- Lets a screw clamp a hollow steel beam without crushing it.
- The beam is 50 mm wide in the screw's direction and 100 high, with 4 mm walls.
- An M10 cap screw, head 16 mm across, passes through and pulls the beam against a solid bar with about 26 kN.
- Screws stand in two rows, 35 mm apart in height; cables of 5 and 3 mm run along the beam between the rows.
- Both outer faces of the beam must stay flat.
- Outdoor use isn't expected, but the beam is coated.
- 1200 a year.

Tightened across an empty tube, the screw would bend its 4 mm walls inward and lose its grip. A steel sleeve through both walls carries the force instead.

Thick S235 tube, 18 mm outside and 11 mm inside, has 159 mm² of metal, so 26 kN presses it to 163 MPa. Right under the 16 mm head it is 245 MPa, a local bearing pressure that mild steel stands. The bore is the normal clearance for M10.

Between two rows of 18 mm sleeves, 17 mm stays open, enough for both cables. The length is 50 mm, flush with both faces of the beam, so the head and the bar bear on the sleeve's ends. Square ends would leave no room for the welds. A bead on them would stand proud under the head and against the bar; ground flat, little of it would be left, and the welds must hold the beam to the sleeve, since the 16 mm head doesn't reach the beam. So the outer edge of both ends has a 2 mm chamfer, half as deep as the beam's wall. It leaves a flat end only 14 mm across, and the weld that fills it makes up the rest of the head's seat.

Sawing to length and these chamfers are the only shaping needed. It is welded in at both walls, with the chamfers filled and the welds ground flush, and coated with the beam.

The part in build123d (millimetres):

```python
"""Bolt sleeve. Welded through both walls of an outrigger, so that its screw clamps solid steel."""

import math
from build123d import *

CLEAR = {3: 3.4, 4: 4.5, 5: 5.5, 6: 6.6, 8: 9, 10: 11}
OUTRIGGER_W = 50
SLEEVE_D = 18
WELD_CHAMFER = 2  # around both ends; the weld fills it and is ground flush


def outline(points):
    """A face through corners (x, y). A third number rounds that corner, or chamfers it if negative."""
    ends = []
    for before, point, after in zip([points[-1], *points], points, [*points[1:], points[0]]):
        corner, size = Vector(point[:2]), point[2] if len(point) > 2 else 0
        a, b = ((Vector(p[:2]) - corner).normalized() for p in (before, after))
        half = math.acos(max(-1, min(1, a.dot(b)))) / 2
        back = size / math.tan(half) if size > 0 else -size
        ends.append((corner + a * back, corner + (a + b).normalized() * (size / math.sin(half) - size) if size > 0 else None, corner + b * back))
    edges = []
    for (start, middle, end), following in zip(ends, [*ends[1:], ends[0]]):
        if (end - start).length > 1e-6:
            edges.append(Edge.make_line(start, end) if middle is None else Edge.make_three_point_arc(start, middle, end))
        if (following[0] - end).length > 1e-6:
            edges.append(Edge.make_line(end, following[0]))
    face = Face(Wire(edges))
    return face if face.normal_at().Z > 0 else -face


def turned(part, points):
    """Revolves a half section, given as (diameter, z) or (diameter, z, corner), about z."""
    part.profile = outline([(p[0] / 2, *p[1:]) for p in points])
    revolve(Plane.XZ * part.profile, Axis.Z)


def finished(part):
    """The solid, with the turned section and the holes that it was built from."""
    piece = part.part
    piece.holes, piece.profile = [], part.profile  # the bore is turned, not drilled
    return piece


points = [(CLEAR[10], -OUTRIGGER_W), (SLEEVE_D, -OUTRIGGER_W, -WELD_CHAMFER), (SLEEVE_D, 0, -WELD_CHAMFER), (CLEAR[10], 0)]

with BuildPart() as part:
    turned(part, points)

result = finished(part)
```
